This tube joins the elbow casting of a robot arm to its first wrist housing. All lengths run from the tube's elbow end.

Elbow: a spigot 67.95 mm across and 20 long, with six radial M3 threads at 10, at 30° and every 60°. This joint is permanent. Wrist: a spigot 67.94 mm across, whose smaller nose carries a 1.5 mm O-ring made for a 67.2 mm land and ends at 233.5. The housing's shoulder lies at 247.5. Eight radial M3 threads sit at 243, at 22.5° and every 45°, and a 3 mm pin stands out at 0°. This joint is opened for service, and an elastic band 9 mm wide and 73.2 mm inside covers its screws.

Both neighbours are 76.2 mm across outside. Bending at the elbow is 60 N m when holding and 204 at peak. Every gram here loads the shoulder. Cables pass through. 600 a year.

The neighbours' 76.2 mm is a stock tube size, three inches, so the outside needs no turning beyond the band's groove. I take 6061-T6 with a 4.76 mm wall, which leaves metal for both seats.

Between the seats that wall is more than the load needs. Boring it to 2.8 mm over 205 mm removes about 235 g. The thin part still sees at most 204,000 ÷ 11,400 = 18 MPa.

At the elbow a 68 mm bore, 21 deep, leaves 0.025 mm for adhesive all round the spigot. Six countersunk screws hold it as well, so the joint does not rest on the bond alone.

The wrist end is a socket: a 68 mm bore, then a 20° ramp to the 67.2 mm land, so the O-ring passes the screw holes unsqueezed and is then squeezed gradually. The end face butts on the housing and sets the length. A 3.1 mm notch takes the pin, and the groove lets the band lie flush.

The part in CadQuery (millimetres):

```python
"""Forearm tube."""

import math
import cadquery as cq

FOREARM = 380
FOREARM_D = 76.2
FOREARM_WALL = 4.76
FOREARM_THIN = 2.8  # between its two seats the tube is bored out to this wall
ELBOW_LENGTH = 85
ELBOW_SPIGOT = 20
ELBOW_SCREWS = 6
SCREW = {3: dict(clear=3.4, sunk=6.72)}
LEAD_IN = 0.5
FOREARM_SEAM = dict(ring=FOREARM_D, width=9, lip=73.2, bore=68, land=67.2, depth=9.5, gap=0, screws=8, m=3)
SINK = 0.25
RAMP_Z = -3.3
RAMP = 20
PIN_D = 3
NOTCH_W = 3.1
SMALL = dict(reach=52)


def ramp_end(seam):
    return RAMP_Z - (seam["bore"] - seam["land"]) / 2 / math.tan(math.radians(RAMP))


def sunk_holes(r, z, count, first, m, depth):
    """Countersunk screw holes round a cylinder, pointing at its axis."""
    clear, head = SCREW[m]["clear"] / 2, SCREW[m]["sunk"] / 2
    hole = (
        cq.Workplane("XZ")
        .polyline([(-depth, 0), (-depth, clear), (clear - head, clear), (1, head + 1), (1, 0)])
        .close()
        .revolve(360, (0, 0, 0), (1, 0, 0))
        .val()
    )
    return (
        cq.Workplane("XY", origin=(0, 0, z))
        .polarArray(r, first, 360, count)
        .eachpoint(lambda place: hole.moved(place), useLocalCoordinates=True)
    )


TUBE_SEAM = FOREARM - SMALL["reach"] - ELBOW_LENGTH  # from the tube's elbow end to the middle of its wrist seam

seam = FOREARM_SEAM
stock, thin = FOREARM_D / 2 - FOREARM_WALL, FOREARM_D / 2 - FOREARM_THIN
lip, bore, land = seam["lip"] / 2, seam["bore"] / 2, seam["land"] / 2
mouth = TUBE_SEAM + seam["width"] / 2 - seam["gap"]
shoulder = TUBE_SEAM - seam["width"] / 2
seat_end = TUBE_SEAM - seam["depth"] - 1

# Outside from the elbow to the wrist, and inside back.
outside = [(FOREARM_D / 2, 0), (FOREARM_D / 2, shoulder), (lip, shoulder), (lip, mouth)]
wrist = [
    (bore + LEAD_IN, mouth),
    (bore, mouth - LEAD_IN),
    (bore, TUBE_SEAM + RAMP_Z),
    (land, TUBE_SEAM + ramp_end(seam)),
    (land, seat_end),
    (stock, seat_end),
]
# The thin wall, from the wrist to the elbow.
start, end = ELBOW_SPIGOT + 4, TUBE_SEAM - seam["depth"] - 4
relief = [(stock, end), (thin, end), (thin, start), (stock, start)]
elbow = [(stock, ELBOW_SPIGOT + 1), (bore, ELBOW_SPIGOT + 1), (bore, LEAD_IN), (bore + LEAD_IN, 0)]

tube = (
    cq.Workplane("XZ")
    .polyline(outside + wrist + relief + elbow)
    .close()
    .revolve(360, (0, 0, 0), (0, 1, 0))
)

elbow_holes = sunk_holes(FOREARM_D / 2 - SINK, ELBOW_SPIGOT / 2, ELBOW_SCREWS, 30, 3, FOREARM_WALL + 1)

# Countersunk holes through the socket's lip, and the notch for the clocking pin.
seam_holes = sunk_holes(
    lip - SINK, TUBE_SEAM - seam["gap"] / 2, seam["screws"], 180 / seam["screws"], seam["m"], lip - bore + 1
)
notch = cq.Workplane("XY", origin=(bore - 1, 0, TUBE_SEAM - seam["gap"] / 2 - PIN_D / 2 - 0.5)).box(
    seam["ring"] / 2 - bore + 2, NOTCH_W, seam["width"], centered=(False, True, False)
)

result = tube.cut(elbow_holes).cut(seam_holes).cut(notch)
```
